Cooling air enters a silenced generator set through holes in its end panel. The alternator right behind them must not be heard, or rained on, through those holes.

- Datum: the inside of the panel, its centre line, and the middle of the lower field of holes.
- Two fields, each 444 mm wide and 144 mm high, at heights 0 and 173 mm. Together they have 0.085 m² open.
- The air has to leave upward, and the part must not throttle it.
- A cable fitting stands 194 mm from the panel, at heights up to 0. A cabinet begins 290 mm to one side of the centre line.
- The panel is 1.9 mm steel and can be welded to.
- Foam 25 mm thick is glued to the panel all round the part, and to the outside of the part's back.
- 400 a year.

One duct covers both fields: a sloping floor, a back and two cheeks, open at the top, 413 mm up. Sound has to climb over the back and turn down again, and there is no straight line from the alternator to a hole.

It is 470 mm wide. The back stands 165 mm from the panel beside the lower field. With its foam it reaches 190 mm, 4 mm clear of the cable fitting. Higher up, where the second field's air joins, it steps out to 228 mm. The mouth then has 0.106 m². The panel's foam just above it leaves 0.094 m² free, still more than the holes.

The floor falls toward the panel and stops 3 mm short of it, so rain that blows in runs back to the panel.

It is laser-cut and folded from 1.52 mm DC01. The cheeks fold off the upper back, and below the step they leave a seam of about 2 mm. Tabs 18 mm wide weld to the panel beside the holes.

The part in CadQuery (millimetres):

```python
"""End duct."""

import cadquery as cq

LIGHT = 1.52
END_DUCT = (470, [(0, -95), (165, -35), (165, 150), (228, 186), (228, 413)])
DUCT_TAB = 18
Z = cq.Vector(0, 0, 1)


def outline(*corners):
    """A polygon; a corner's third number rounds it."""
    s = cq.Sketch().polygon([c[:2] for c in corners] + [corners[0][:2]])
    for u, v, r in (c for c in corners if len(c) == 3 and c[2]):
        s = s.reset().vertices(cq.selectors.NearestToPointSelector((u, v, 0))).fillet(r)
    return s.reset()


def folded(line, t):
    """The section of a folded sheet: line is one face, with the metal on its left (t < 0: right). Bends have an inside radius of one thickness."""
    spots = [cq.Vector(*p) for p in line]
    ways = [(b - a).normalized() for a, b in zip(spots, spots[1:])]
    near, far = [], []
    for p, a, b in zip(spots, ways[:1] + ways, ways + ways[-1:]):
        q = p + Z.cross(a + b) * (t / (1 + a.dot(b)))
        turn, r = a.cross(b).z * t, abs(t)
        near.append((p.x, p.y, 0 if abs(turn) < 1e-9 else r + abs(t) * (turn > 0)))
        far.append((q.x, q.y, 0 if abs(turn) < 1e-9 else r + abs(t) * (turn < 0)))
    return outline(*near, *reversed(far))


def upright(section, bottom, top):
    """Extrudes a horizontal section from bottom to top."""
    return cq.Workplane("XY", origin=(0, 0, bottom)).placeSketch(section).extrude(top - bottom)


def duct(width, line):
    """A sound trap behind a vent: a sloping floor, a back, and two cheeks with weld tabs. It opens upward; x = 0 is the wall."""
    half, e, (deep, knee), (_, top) = width / 2, 2 * LIGHT, line[-2], line[-1]
    first, second = cq.Vector(*line[0]), cq.Vector(*line[1])
    start = first + (second - first).normalized() * e
    floor = (
        cq.Workplane("XZ")
        .placeSketch(folded([(start.x, start.y), *line[1:]], LIGHT))
        .extrude(half - e, both=True)
    )

    cheek = (
        cq.Workplane("XZ", origin=(0, half, 0))
        .polyline([(e, line[0][1]), *[(x - e, z) for x, z in line[1:]], (e, top)])
        .close()
        .extrude(LIGHT)
    )
    back_tab = folded([(deep - 2 * e, half), (deep, half), (deep, half - 3 * LIGHT)], -LIGHT)
    wall = half - LIGHT
    wall_tab = folded([(3 * LIGHT, wall), (0, wall), (0, wall + DUCT_TAB)], -LIGHT)
    cheek = cheek.union(upright(back_tab, knee + e, top)).union(
        upright(wall_tab, line[0][1] + 2 * e, top)
    )

    return floor.union(cheek).union(cheek.mirror("XZ"))


result = duct(*END_DUCT)
```
